A toy's flywheel spins outside its gearbox and needs a cover that keeps grease and dust off it and carries the outer end of its spindle. Measure outward from the gearbox face, on the flywheel's axis.

- Flywheel: 24 mm across, from 1.6 to 6.6, 18 g, about 14,000 rpm.
- Spindle: a 1.5 mm journal from 6.9 to 9.1.
- Gearbox: a round spigot, 25.05 across and 0.5 high, and holes for two 2 mm tapping screws opposite each other on a 16.5 mm radius.
- The toy's frame stands 10.7 away at the axis, and 8.4 away at 13.8 mm in front of and behind it.

The spindle's inner end already has its own bearing. The toy is dropped from 850 mm. We build 200,000 a year.

A round cup with a bearing in its middle does both jobs in one ABS moulding.

The cup is 25.2 mm across at its mouth, which slips over the gearbox's spigot with 0.15 mm to spare. The spigot sets the bearing's place, and the screws only hold. With the draft that frees the tool, the cup still clears the discs by about 0.5 mm at the side, and by 0.3 at the end when the spindle has moved fully outward. The wall is 1.2 mm.

The steel journal runs directly in a 1.65 mm hole. The cup's end wall is too thin for a bearing, so a boss 3.9 across stands outside it and makes the hole 2.2 mm deep. The hole is blind and ends 0.2 beyond the spindle, so no dust gets in. The boss reaches 10.2 mm, inside the frame's 10.7.

Two flat lugs, 1.3 mm thick, take the screws. The gate is on the end of the boss, so the plastic fills the cup evenly from its centre.

The model, in build123d:

```python
"""Flywheel cover. z runs outward on the flywheel's axis, and the gearbox face is at z = 6.6."""

import math
from build123d import *

THIN_WALL = 1.3
DRAFT = 1
RUN = 0.15
CLEAR_D = 2.3
GEAR_HUB_R = 1.95
GEAR_FLOAT = 0.2
SPINDLE_D, SPINDLE_X = 1.5, (-5, 15.7)
FLYWHEEL_Z = 20


def polar(r, angle, about=(0, 0)):
    return (about[0] + r * math.cos(math.radians(angle)), about[1] + r * math.sin(math.radians(angle)))


def slope(angle):
    return math.tan(math.radians(angle))


FLYWHEEL_AT = (0, FLYWHEEL_Z)
BOX_X = 6.6
FLYWHEEL_ROOM_R = 12.6
CAP_SCREWS_AT = [polar(16.5, angle, FLYWHEEL_AT) for angle in (150, 330)]
CAP_X = 14.9
CAP_WALL = 1.2
CAP_LUG_R = 2.4
CAP_BOSS_X = 16.8


def post(at, r, z0, z1, draft=DRAFT):
    """A round boss or hole of radius r at z0, which narrows toward z1."""
    base = Plane((*at, z0), x_dir=(1, 0, 0), z_dir=(0, 0, z1 - z0))
    height = abs(z1 - z0)
    return Solid.make_cone(r, r - height * slope(draft), height, base) if draft else Solid.make_cylinder(r, height, base)


def bore(at, d, z0, z1):
    return post(at, d / 2, z0, z1, 0)


r, floor = FLYWHEEL_ROOM_R, CAP_X - CAP_WALL
lugs = [(y, z - FLYWHEEL_Z) for y, z in CAP_SCREWS_AT]
with BuildPart() as part:
    add(post((0, 0), r + CAP_WALL, BOX_X, CAP_X))
    fillet(part.edges().group_by(Axis.Z)[-1], 1.5)
    with BuildSketch(Plane.XY.offset(BOX_X)):
        SlotCenterPoint((0, 0), lugs[0], 2 * CAP_LUG_R)
    extrude(amount=THIN_WALL)
    add(post((0, 0), r, BOX_X, floor), mode=Mode.SUBTRACT)
    add(post((0, 0), GEAR_HUB_R, CAP_X, CAP_BOSS_X))
    add([bore(at, CLEAR_D, BOX_X, CAP_X) for at in lugs], mode=Mode.SUBTRACT)
    add(bore((0, 0), SPINDLE_D + RUN, floor, SPINDLE_X[1] + GEAR_FLOAT), mode=Mode.SUBTRACT)

result = part.part
```
